Design the piece between a robot's tool flange and a sliding camera plate. Datum: the flange's face and axis.

The flange is 63 mm across, with a 31.5 H7 recess 6 mm deep, M6 threads on a 50 mm circle (use those at 45° to the slide's direction) and a 6 mm pin on that circle, in the slide's direction, which stands 10 mm out of the face.

The camera plate's underside runs 30 mm in front of the flange's face, with its centre line 24 mm to one side, to leave cables room. It has a dovetail, 50 mm wide at the bottom, 5 mm high, with 60° flanks. Your part guides the flank nearer the flange's axis. A separate jaw grips the other, drawn up by two M5 screws 36 mm apart, 4.5 mm below the sliding face. The plate must slide 13 mm each way for balance, then be clamped. Screw heads 8.5 mm across stand 5 mm out of its underside, 49 mm either way from the flange's axis when it is in the middle, and stop it against your part's ends.

The load is 300 N, 100 mm in front of the flange, from any side. Keep it light. 60 a year.

The load makes 300 N × 100 mm = 30 N m at the flange, which four M6 screws on a 50 mm circle take easily. So the bracket can be 6061, milled from one block and anodised black.

On the flange's side it has a round neck, 63 mm across and 18 mm high, with a 3 mm spigot that centres in the recess. The 6 mm pin fixes its angle. A 12 mm plate on the neck reaches aside to the slide's far flank. In plan it is round over the flange and square at the jaw.

On the near side a lip 4.5 mm high, undercut at 60°, hooks over the dovetail. It is lower than the dovetail's 5 mm, so the camera plate rests on the flat bed and not on the lip. The other side stops 0.5 mm short of the dovetail's edge, which leaves the jaw room to pull. The M6 heads are sunk well below the bed, so the slide passes over them.

CAD program (CadQuery, mm):

```python
"""Camera bracket. z = 0 is the plate's flange side, 18 in front of the flange's face; y = 0 is the slide's centre line, 24 from the flange's axis; x runs along the slide."""

import math
import cadquery as cq

BOTH = (-1, 1)
CLEAR = 6.6
HEAD = 10  # ISO 4762
PITCH = 0.8

DOWEL = 6
FLANGE_D = 63
FLANGE_PCD = 50
FLANGE_RECESS = 31.5
BRACKET_NECK, BRACKET_CRANK = 18, 24  # the bracket stands off the flange and reaches aside, which leaves room for the cables
BRACKET = (FLANGE_D, 70, 12)
SPIGOT = (FLANGE_RECESS - 0.03, 3)
BRACKET_GRIP = 16
DOVETAIL_HALF = 25
DOVETAIL_ANGLE = 60
LIP_H = 4.5
JAW_GAP = 0.5
JAW_SCREWS = [(side * 18, 7.5) for side in BOTH]


def drill(d, deep, pilot, reach):
    """Cutter of a blind hole, with its mouth at the origin and its tip down."""
    return (
        cq.Workplane("XZ")
        .polyline([(0, 0), (d / 2, 0), (d / 2, -deep), (pilot / 2, -deep), (pilot / 2, -reach), (0, -reach - 0.3 * pilot)])
        .close()
        .revolve(360, (0, 0), (0, 1))
    )


def undercut(height):
    return height / math.tan(math.radians(DOVETAIL_ANGLE))


top = BRACKET[2] + LIP_H
jaw_face = DOVETAIL_HALF - JAW_GAP

# Round on the flange's side, and square at the jaw.
bracket = (
    cq.Workplane("XY")
    .moveTo(-FLANGE_D / 2, jaw_face)
    .lineTo(-FLANGE_D / 2, -BRACKET_CRANK)
    .threePointArc((0, -BRACKET_CRANK - FLANGE_D / 2), (FLANGE_D / 2, -BRACKET_CRANK))
    .lineTo(FLANGE_D / 2, jaw_face)
    .close()
    .extrude(top)
)
on_flange = cq.Workplane("XY", origin=(0, -BRACKET_CRANK, -BRACKET_NECK))
bracket = bracket.union(on_flange.circle(FLANGE_D / 2).extrude(BRACKET_NECK))
bracket = bracket.union(on_flange.circle(SPIGOT[0] / 2).extrude(-SPIGOT[1]))

way_of_slide = ((-DOVETAIL_HALF, 0), (DOVETAIL_HALF, 0), (DOVETAIL_HALF, LIP_H), (undercut(LIP_H) - DOVETAIL_HALF, LIP_H))
bracket = bracket.cut(
    cq.Workplane("YZ")
    .polyline([(y, BRACKET[2] + z) for y, z in way_of_slide])
    .close()
    .extrude(BRACKET[0], both=True)
)

# flange screws
bracket = (
    bracket.copyWorkplane(cq.Workplane("XY", origin=(0, -BRACKET_CRANK, top)))
    .polarArray(FLANGE_PCD / 2, 45, 360, 4)
    .cboreHole(CLEAR, HEAD + 1, BRACKET_NECK + top - BRACKET_GRIP)
)

# dowel
dowel = drill(DOWEL, 11, DOWEL - 0.2, 12).rotate((0, 0, 0), (1, 0, 0), 180)
bracket = bracket.cut(dowel.translate((FLANGE_PCD / 2, -BRACKET_CRANK, -BRACKET_NECK)))

# jaw screws
jaw = drill(5, 11.5, 4.2, 11.5 + 2.5 * PITCH).rotate((0, 0, 0), (1, 0, 0), -90)
for x, z in JAW_SCREWS:
    bracket = bracket.cut(jaw.translate((x, jaw_face, z)))

result = bracket
```
